This deck joins a reception robot's base to the frame of its torso, and holds up the plastic cover round the frame's foot.

Positions are in mm from the middle of the base, x to the left, y to the back.
- Below: four 14 mm spacers with M6 bolts at (±192, ±100).
- On top: the frame's foot, with M8 bolts at (±120, -150) and (±120, 10), and two 6 mm dowels, tight in the deck, at (±120, -70). Cables rise through the foot's 200 × 130 window, centred at (0, -70).
- Also on top: a 3 mm plastic roof with M4 screws at (±188, -145) and (±188, -25). The cover's rim bears on it, from y = -246 to -261 in front and x = ±240 to ±255 at the sides.
- Sensors, 28 × 18, hang from the roof at (±127, -218) and need free space.
- A child's foot puts 300 N on the front rim.
- 500 a year.

A plate covering the whole base would block the sensors, so I keep a 414 × 304 mm middle and send tabs out to where the rim needs support. Two front tabs, 50 mm wide at x = ±62, reach y = -254. Four side tabs reach x = ±251, and two more prop the roof near its front corners.

The front tabs set the thickness. If one takes the whole 300 N, 80 mm out from the deck's edge, a 4 mm plate sees 300 × 80 / (50 × 4² / 6) = 180 MPa. Mild steel yields at 235; at 3 mm it would be 320.

Everything else is outline and holes, which suits laser cutting. That leaves sharp edges where hands and cables meet the deck, so I break them by 0.3 mm on both faces, round the outline and the windows. The cable window matches the foot's. The roof's M4 threads are cut straight into the plate, so no nuts are needed there. The dowel holes are reamed to 5.98 mm, so the pins stay in the deck when the frame is lifted off.

CAD program (CadQuery, mm):

```python
"""Upper deck."""

import math
import cadquery as cq


def both(*points):
    """The points and their mirror images across x = 0."""
    return [(side * p[0], *p[1:]) for p in points for side in (1, -1)]


def grid(across, along, x=0, y=0):
    """The corners of a rectangular hole pattern about (x, y)."""
    return [(x + i * across / 2, y + j * along / 2) for j in (-1, 1) for i in (1, -1)]


def sin(degrees):
    return math.sin(math.radians(degrees))


def cos(degrees):
    return math.cos(math.radians(degrees))


CLEAR = {3: 3.4, 4: 4.5, 5: 5.5, 6: 6.6, 8: 9}  # clearance holes
BASE_HALF_W, BASE_HALF_L, BASE_FLANK_R, BASE_CORNER_R = 267, 273, 620, 180
PLATE_T = 4
EDGE_BREAK = 0.3  # on both faces, which hands and cables meet
POSTS = grid(384, 200)
ROOF_HOLES = both((188, -145), (188, -25))
DECK_ARMS = [(50, 120, x, y) for x, y in both((62, -194))] + [(100, 40, x, y) for x, y in grid(402, 120)]  # the upper deck reaches out under the cover's rim
CORNER_ARM = (76, 36, 52, 42)  # long, wide, its middle inside the outline, and its way from x
FOOT_Y = -70
FOOT_PATTERN = (240, 160)
FOOT_WINDOW = (200, 130, 15)
FOOT_DOWELS, DOWEL_D, PIN_GRIP = both((FOOT_PATTERN[0] / 2, FOOT_Y)), 6, 0.02
FOOT_HOLES = grid(*FOOT_PATTERN, 0, FOOT_Y)


def rounded_plate(width, height, radius, x=0, y=0):
    return (
        cq.Workplane("XY", origin=(x, y, 0))
        .rect(width, height)
        .extrude(PLATE_T)
        .edges("|Z")
        .fillet(radius)
    )


def corner_centre():
    """The centre of the base's corner arc, which touches both flank arcs."""
    side, end = cq.Vector(BASE_HALF_W - BASE_FLANK_R, 0), cq.Vector(0, BASE_HALF_L - BASE_FLANK_R)
    chord = end - side
    return (side + end) * 0.5 + cq.Vector(-chord.y, chord.x).normalized() * math.sqrt((BASE_FLANK_R - BASE_CORNER_R) ** 2 - chord.Length ** 2 / 4)


def corner_places(inset, turn=45):
    """In each corner of the base, so far inside its outline; -y looks out, so many degrees from x."""
    p = corner_centre() + cq.Vector(cos(turn), sin(turn)) * (BASE_CORNER_R - inset)
    return [
        cq.Location(cq.Vector(u, v, 0), cq.Vector(0, 0, 1), math.copysign(90 + math.copysign(turn, v), u))
        for u, v in grid(2 * p.x, 2 * p.y)
    ]


UPPER_TAPS = {4: ROOF_HOLES}


def make_upper_deck():
    deck = rounded_plate(414, 304, 15, 0, -18)
    for width, length, x, y in DECK_ARMS:
        deck = deck.union(rounded_plate(width, length, 8, x, y))
    length, width, inset, turn = CORNER_ARM
    for place in corner_places(inset, turn)[:2]:
        deck = deck.union(cq.Workplane(obj=rounded_plate(width, length, 8).val().moved(place)))
    deck = deck.cut(rounded_plate(*FOOT_WINDOW, 0, FOOT_Y)).cut(rounded_plate(260, 66, 15, 0, 70))
    deck = deck.faces("|Z").edges().chamfer(EDGE_BREAK)  # the outline and the two windows

    deck = (
        deck.copyWorkplane(cq.Workplane("XY", origin=(0, 0, PLATE_T)))
        .pushPoints(POSTS).hole(CLEAR[6])
        .pushPoints(FOOT_HOLES).hole(CLEAR[8])
        .pushPoints(FOOT_DOWELS).hole(DOWEL_D - PIN_GRIP)
    )
    for size, points in UPPER_TAPS.items():
        deck = deck.pushPoints(points).hole(size)
    return deck


result = make_upper_deck()
```
